- Joins an IEC 160 motor to a gear housing and holds the input shaft's bearings and seal. Without the motor, the oil must stay in.
- Datum: rear face of the housing gasket, motor's axis; rearward is positive. The motor's face lies at 95 mm.
- Housing: bore 226 mm, eight M8 threads evenly on a 244 mm circle, one 8 mm dowel on the same circle. Seen from the gears, the first thread lies 6.5 degrees right of straight up, the dowel 74 degrees.
- Motor: spigot 180 x 4 mm, four M12 threads on a 215 mm circle, 45 degrees off the vertical; screws 45 mm long.
- Input shaft: two 6212 bearings (110 mm outside), at -8 to 14 and 56 to 78 mm. Seal 60 x 80 x 8 mm on their gear side.
- Second shaft: axis 81.8 mm away, 16 degrees right of straight down, seen from the gears. Its 52 mm bearing cup ends at -15.75 mm, backed by a 1 mm shim.
- Load: a 100 kg motor, centred at 375 mm.
- Hosed down; 3,000 a year.

To keep the oil in without the motor, one part must hold seal, bearings and housing joint. It is sand-cast iron, then turned and milled, so the second shaft's bearing seat is bored in the same piece as the input's and keeps its 81.8 mm distance.

The input seats open toward the motor: a 110 mm bore for both bearings, then 80 mm for the seal. The shaft thus goes in from that side with its bearings on, and a circlip groove behind them holds it.

A ring core forms a waist between the two flanges. It leaves 69 mm, room to bring in the 45 mm motor screws with their heads. The waist's tube is 128 mm outside, a 9 mm wall. The motor bends it with 981 N x 363 mm; over 93,600 mm3 that is 4 MPa.

A boss reaches 30 mm forward to the second shaft's cup. Two M6 threads take screws that push the motor off.

CAD program (CadQuery, mm):

```python
"""Adapter."""

import math
import cadquery as cq

STAGE_1 = (2, 26, 53, 0)
HELIX = 15
LAY_ANGLE = 164
PLAY = 0.02
MOUTH = 1
BREAK = 0.5  # chamfer of the cut edges that a hand meets
SHIM = 1  # picked at assembly: end play 0 to 0.05 between taper rollers, 0.2 between the input's ball bearings
TAPERS = {"30211": (55, 100, 22.75, 21, 18), "30308": (40, 90, 25.25, 23, 20), "32207": (35, 72, 24.25, 23, 19), "30205": (25, 52, 16.25, 15, 13)}
BEARINGS = {**TAPERS, "6212": (60, 110, 22), "6209": (45, 85, 19), "6206": (30, 62, 16)}
BORES = {name: sizes[1] for name, sizes in BEARINGS.items()}  # H7: every outer ring slides in
INPUT_SEAL = (60, 80, 8)
CIRCLIPS = {110: (114, 4.15, 4, 10.4, 9), 100: (103.5, 3.15, 3, 9.2, 8.4), 72: (75, 2.65, 2.5, 7.8, 6.4),
            32: (30.3, 1.6, 1.5, 5.2, 3.6), 28: (26.6, 1.6, 1.5, 4.7, 3.2)}
THREADS = {5: (0.8, 5.5, 8), 6: (1, 6.6, 10), 8: (1.25, 9, 13), 12: (1.75, 13.5, 18), 16: (2, 17.5, 24)}
ADAPTER_Y = 263
MOTOR_Y = 358
SECOND_CONE_Y = (168, 231)
INPUT_SEAL_Y = 246
INPUT_BEARING_Y = (255, 319)
SAND_STOCK = 2.5
OPENING_D = 226
IEC_CIRCLE = 215
IEC_SPIGOT = 180
IEC_FLANGE = 250
IEC_HOLE = 14.5
IEC_SPIGOT_H = 4
ADAPTER_D, ADAPTER_CIRCLE, ADAPTER_T, ADAPTER_SPIGOT_H, ADAPTER_HUB = 262, 244, 10, 7, 128
IEC_T, JACK_CIRCLE, SEAT_CUTTER, SEAT_CIRCLE, DOWEL = 14, 222, 100, 274, (8, 20)  # seats and dowel


def polar(radius, angle):
    return radius * math.cos(math.radians(angle)), radius * math.sin(math.radians(angle))


def pitch_r(module, teeth):
    return module * teeth / 2 / math.cos(math.radians(HELIX))


def centres(stage):
    return pitch_r(stage[0], stage[1] + stage[2])


ADAPTER_L = MOTOR_Y - ADAPTER_Y
ADAPTER_ANGLES, DOWEL_ANGLE, IEC_ANGLES, JACK_ANGLES = [22.5 + 45 * k for k in range(8)], 270, [45, 135, 225, 315], [90, 270]


def span(name, y):
    return y + BEARINGS[name][2]


def turned(profile, rounds=()):
    """A body of revolution about z through (r, z) points; rounds are (index, radius)."""
    section = cq.Sketch().polygon([*profile, profile[0]])
    for index, radius in rounds:
        section = section.vertices(cq.selectors.NearestToPointSelector(profile[index])).fillet(radius).reset()
    return cq.Workplane("XZ").placeSketch(section).revolve(360, (0, 0, 0), (0, 1, 0))


def rod(d, start, end, places=((0, 0),)):
    return cq.Workplane("XY", origin=(0, 0, start)).pushPoints(places).circle(d / 2).extrude(end - start)


def seat_profile(d, mouth, end):
    """A bore (r, z) from its chamfered mouth inward."""
    return [(d / 2 + MOUTH, mouth), (d / 2, mouth + math.copysign(MOUTH, end - mouth)), (d / 2, end)]


def seat_bore(d, mouth, end):
    return turned([(0, mouth), *seat_profile(d, mouth, end), (0, end)])


ADAPTER_HOLES = [polar(ADAPTER_CIRCLE / 2, angle) for angle in ADAPTER_ANGLES]
DOWEL_AT, LAY_AT = polar(ADAPTER_CIRCLE / 2, DOWEL_ANGLE), (centres(STAGE_1), 0)
IEC_HOLES = [polar(IEC_CIRCLE / 2, angle - LAY_ANGLE) for angle in IEC_ANGLES]
BOLT_SEATS = [polar(SEAT_CIRCLE / 2, angle - LAY_ANGLE) for angle in IEC_ANGLES]
JACK_HOLES = [polar(JACK_CIRCLE / 2, angle - LAY_ANGLE) for angle in JACK_ANGLES]
BOSS_FACE, LAY_FLOOR = SECOND_CONE_Y[1] + 2 - ADAPTER_Y, span("30205", SECOND_CONE_Y[1]) + SHIM - ADAPTER_Y
INPUT_CLIP_Y = span("6212", INPUT_BEARING_Y[1]) + SHIM
SEAL_FLOOR, BEARING_FLOOR, RECESS_FLOOR = INPUT_SEAL_Y - ADAPTER_Y, INPUT_BEARING_Y[0] - ADAPTER_Y, ADAPTER_L - IEC_SPIGOT_H - 1
ADAPTER_SEATS = [(IEC_SPIGOT, ADAPTER_L, RECESS_FLOOR), (BORES["6212"], RECESS_FLOOR, BEARING_FLOOR), (INPUT_SEAL[1], BEARING_FLOOR, SEAL_FLOOR)]
ADAPTER_THROAT = 74
ADAPTER_FRONT = [(OPENING_D / 2 - 0.5, BOSS_FACE), (OPENING_D / 2 - 0.5, -ADAPTER_SPIGOT_H - 2),
                 ((OPENING_D - PLAY) / 2, -ADAPTER_SPIGOT_H), ((OPENING_D - PLAY) / 2, 0), (ADAPTER_D / 2 - BREAK, 0), (ADAPTER_D / 2, BREAK)]
ADAPTER_REAR = [(IEC_FLANGE / 2, ADAPTER_L - 1), (IEC_FLANGE / 2 - 1, ADAPTER_L)]
SCREW_SEAT_D, LAY_RELIEF, ADAPTER_WAIST = ADAPTER_CIRCLE - 20, (44, 2), (ADAPTER_T + 2, ADAPTER_L - IEC_T - 2)
WAIST_CHAMFERS = [[(d / 2 - abs(rim - face), face), (d / 2, rim)] for d, face, rim in (
    (ADAPTER_D, ADAPTER_T, ADAPTER_T - BREAK), (SCREW_SEAT_D, ADAPTER_WAIST[0], ADAPTER_WAIST[0] - BREAK), (IEC_FLANGE, ADAPTER_WAIST[1], ADAPTER_L - IEC_T + BREAK))]


def adapter_casting():
    """It draws along its axis, and a ring core forms the waist; x points at the second pinion shaft."""
    s, front, (low, neck) = SAND_STOCK, -ADAPTER_SPIGOT_H - SAND_STOCK, ADAPTER_WAIST
    boss = (
        cq.Workplane("XY")
        .center(LAY_AT[0] / 2, 0)
        .slot2D(LAY_AT[0] + 66, 66)
        .extrude(2 - BOSS_FACE + s, taper=1.5)
        .rotate((0, 0, 0), (1, 0, 0), 180)
        .translate((0, 0, 2))
    )
    adapter = turned([(0, BOSS_FACE - s), (46, BOSS_FACE - s), (ADAPTER_HUB / 2 - 0.5, BEARING_FLOOR - 6), (ADAPTER_HUB / 2, 2),
                      (OPENING_D / 2 - 9, 2), (OPENING_D / 2 - 8, front),
                      (OPENING_D / 2 + s - 0.5, front), (OPENING_D / 2 + s, -s), (ADAPTER_D / 2 + s - 0.5, -s),
                      (ADAPTER_D / 2 + s, low), (ADAPTER_HUB / 2, low), (ADAPTER_HUB / 2, neck), (IEC_FLANGE / 2 + s, neck),
                      (IEC_FLANGE / 2 + s - 0.5, ADAPTER_L + s), (0, ADAPTER_L + s)], [(2, 6), (3, 4), (4, 3), (7, 2), (10, 8), (11, 8)])
    adapter = adapter.union(boss)
    rib = (
        cq.Workplane("XZ")
        .polyline([(40, low), (100, low), (100, neck - 30), (IEC_FLANGE / 2 - 4, neck), (40, neck)])
        .close()
        .extrude(3.5, both=True)
    )
    for k in range(4):
        adapter = adapter.union(rib.rotate((0, 0, 0), (0, 0, 1), 90 * k))
    # the ribs' corners at the hub; the fillets run on along both flanges
    return adapter.edges("|Z").filter(lambda edge: edge.Length() > 50).fillet(2)


adapter = adapter_casting().intersect(
    turned([(0, BOSS_FACE), *ADAPTER_FRONT, (ADAPTER_D / 2, ADAPTER_L / 2), (IEC_FLANGE / 2, ADAPTER_L / 2), *ADAPTER_REAR, (0, ADAPTER_L)])
)
adapter = adapter.cut(rod(ADAPTER_THROAT, BOSS_FACE, SEAL_FLOOR))
for seat in ADAPTER_SEATS:
    adapter = adapter.cut(seat_bore(*seat))
clip_z = INPUT_CLIP_Y - ADAPTER_Y
adapter = adapter.cut(rod(CIRCLIPS[110][0], clip_z, clip_z + CIRCLIPS[110][1]))
adapter = adapter.cut(
    cq.Workplane("XY", origin=(0, 0, ADAPTER_T)).circle(ADAPTER_D / 2 + 5).circle(SCREW_SEAT_D / 2).extrude(5)
)  # seats of the screws
for face, rim in WAIST_CHAMFERS:
    adapter = adapter.cut(turned([face, rim, (rim[0], face[1])]))
adapter = adapter.cut(rod(SEAT_CUTTER, ADAPTER_L - IEC_T - 6, ADAPTER_L - IEC_T, BOLT_SEATS))
adapter = adapter.cut(seat_bore(BORES["30205"], BOSS_FACE, LAY_FLOOR).translate((*LAY_AT, 0)))
adapter = adapter.cut(rod(LAY_RELIEF[0], LAY_FLOOR, LAY_FLOOR + LAY_RELIEF[1], [LAY_AT]))
adapter = adapter.cut(rod(THREADS[8][1], 0, ADAPTER_T, ADAPTER_HOLES))
adapter = adapter.cut(rod(DOWEL[0], 0, ADAPTER_T, [DOWEL_AT]))
for d, places in ((IEC_HOLE, IEC_HOLES), (6, JACK_HOLES)):
    adapter = adapter.cut(rod(d, ADAPTER_L - IEC_T - 4, ADAPTER_L, places))

result = adapter
```
